In a robot's elbow joints a lugged brake wheel can slip on the 12 mm rotor shaft, and this part is the fixed face it slips against. It sits between a ball bearing and the wheel and turns with the shaft. The bearing's inner ring is 14.9 mm outside, and its stationary outer ring begins at 15 mm. From the bearing's face to the circlip that closes the stack is nominally 9.3 mm, shared with the 3 mm wheel, a 1.7 mm collar and a disc spring. The spring is 1.6 mm high when free, gives 360 N at 1.35 mm, and touches the wheel at a radius of about 6.2 mm. The wheel must hold 0.34 N·m and slip below 0.70 N·m, with friction between 0.10 and 0.15. Production is 400 a year.

The sleeve sets the spring's force and rubs against a hard wheel, so it is turned from tempered 42CrMo4 with a ground bore.

Its length is 9.3 − 3 − 1.7 − 1.38 = 3.22 mm. The spring is pressed by only 0.22 mm, so an error of 0.02 mm already changes its force by about 7 %. Each sleeve is therefore matched to its measured stack within 0.02 mm.

The outside is 15 mm. On the wheel's side the face rubs from the bore's 0.2 mm chamfer outward, at a mean radius of 6.84 mm. The spring, 1.38 mm high, gives about 326 N, and the slip torque is 326 N × (6.84 + 6.2) mm × 0.10 to 0.15 = 0.43 to 0.64 N·m, or 0.40 to 0.68 N·m with the matching error of 0.02 mm. That holds the load with a sixth to spare even at the loosest match, and stays below the upper limit even at the tightest, but is still to be tested. A sleeve only 0.03 mm longer would press the spring to 360 N: at the highest friction the wheel would then slip only at 0.70 N·m, the limit itself, and the tightest match would pass it by about 6 %. On the bearing's side a 0.3 mm chamfer cuts the face to 14.4 mm, so it touches only the inner ring.

The bore is 11.97 mm, a press fit that makes the sleeve turn with the shaft.

CAD program (OpenSCAD, mm):

```openscad
// Brake sleeve medium. Between the rear rotor bearing and the brake wheel (the star),
// where the shaft is too thin for a shoulder. Its length is matched to the measured stack
// within 0.02, which sets the disc spring. Z is the shaft's axis, with 0 at the seam between
// the joint's housing and its output: the bearing's face is at -50.2 and the wheel's at -53.42.

$fn = 96;

PRESS = 0.015;  // on the radius of a press fit
SHAFT_TAIL = 12;
SLIP_FACE = 15;

across = SLIP_FACE;
z0 = -53.42;  // the wheel's face
z1 = -50.2;   // the bearing's face

bore = SHAFT_TAIL / 2 - PRESS;
rim = across / 2;
bore_chamfer = 0.2;
rim_chamfer = 0.3;

rotate_extrude()
    polygon([
        [bore, z1 - bore_chamfer],
        [bore + bore_chamfer, z1],
        [rim - rim_chamfer, z1],
        [rim, z1 - rim_chamfer],
        [rim, z0],
        [bore + bore_chamfer, z0],
        [bore, z0 + bore_chamfer]
    ]);
```
